The sliding ends of a lifter's beam are clamped by hand with M12 screws. This piece is the cross handle by which one screw is turned.

Requirements:
- It passes through a 10.2 mm cross hole in the screw's round head, 20 mm in diameter, and must slide from side to side so that the operator can find room to swing it.
- A ball knob, 20 mm in diameter with an M6 thread 11 mm deep, closes each end and keeps the piece in the head.
- Slid fully to one side, it should give 15 N m with about 100 N at the knob's centre, 8 mm beyond its seat.
- It must stay straight if someone pulls with 200 N.
- It is used in a dry workshop and handled with gloves.
- Quantity: 24 a year.

Fifteen newton metres from 100 N ask for 150 mm between the head's middle and the knob's centre. A plain length of 160 mm gives 160 + 8 - 10 = 158 mm when slid across.

The diameter is 10 mm, which runs freely in the 10.2 mm hole. A 200 N pull then acts 148 mm from the head's edge: 29.6 N m on 98 mm³ is 301 MPa. Mild steel would take a bend and jam in the hole, so I use 42CrMo4.

Each end is turned down for M6 over 10 mm, just short of the knob's 11 mm. The 2 mm next to the shoulder are a relief, 4.5 mm in diameter, which lets the knob seat square. With the pull 8 mm away, the relief sees 179 MPa. The piece is turned from bright bar, one end after the other, and zinc plated.

The part in build123d (millimetres):

```python
"""Tommy bar."""

import math
from build123d import *

TOMMY_BAR_D = 10
TOMMY_BAR_L = 160
TOMMY_BAR_THREAD_L = 10
TOMMY_RELIEF = 2
X, Y, Z = Vector(1, 0, 0), Vector(0, 1, 0), Vector(0, 0, 1)
UP = (Align.CENTER, Align.CENTER, Align.MIN)


def on(point, way=Z, across=None):
    """A place at point, with its z along way."""
    way = Vector(way).normalized()
    return Location(Plane(origin=point, x_dir=across or (Y if abs(way.X) > 0.9 else X), z_dir=way))


THREADS = {  # major diameter, pitch, tap drill; G is ISO 228, and Rp of ISO 7-1 has the same sizes
    "M4": (4, 0.7, 3.3), "M5": (5, 0.8, 4.2), "M6": (6, 1, 5), "M8": (8, 1.25, 6.8), "M10": (10, 1.5, 8.5), "M12": (12, 1.75, 10.2), "M16": (16, 2, 14),
    "G1/8": (9.728, 0.907, 8.8), "G1/4": (13.157, 1.337, 11.8), "G3/8": (16.662, 1.337, 15.25)}


def drill(holes):
    """Cuts the holes, each with its drill point, from the part that is being built."""
    for hole in holes:
        with Locations(on(hole.at, hole.along)):
            Cylinder(hole.d / 2, hole.depth, align=UP, mode=Mode.SUBTRACT)
            with Locations((0, 0, hole.depth)):
                Cone(hole.d / 2, 0, hole.d / 2 / math.tan(math.radians(59)), align=UP, mode=Mode.SUBTRACT)
            if hole.thread:
                Cylinder(THREADS[hole.thread][0] / 2, hole.thread_depth, align=UP, mode=Mode.SUBTRACT)
            if hole.sink:
                Cone(hole.sink / 2, 0, hole.sink / 2, align=UP, mode=Mode.SUBTRACT)


TOMMY_BAR_END = [(0, -TOMMY_BAR_THREAD_L), (2.3, -TOMMY_BAR_THREAD_L), (3, 0.7 - TOMMY_BAR_THREAD_L), (3, -TOMMY_RELIEF), (2.25, -TOMMY_RELIEF), (2.25, 0), (TOMMY_BAR_D / 2, 0)]
profile = TOMMY_BAR_END + [(r, TOMMY_BAR_L - z) for r, z in reversed(TOMMY_BAR_END)]
holes = ()

with BuildPart() as piece:
    with BuildSketch(Plane.XZ):
        Polygon(*profile, align=None)
    revolve(axis=Axis.Z)
    drill(holes)

result = piece.part
```
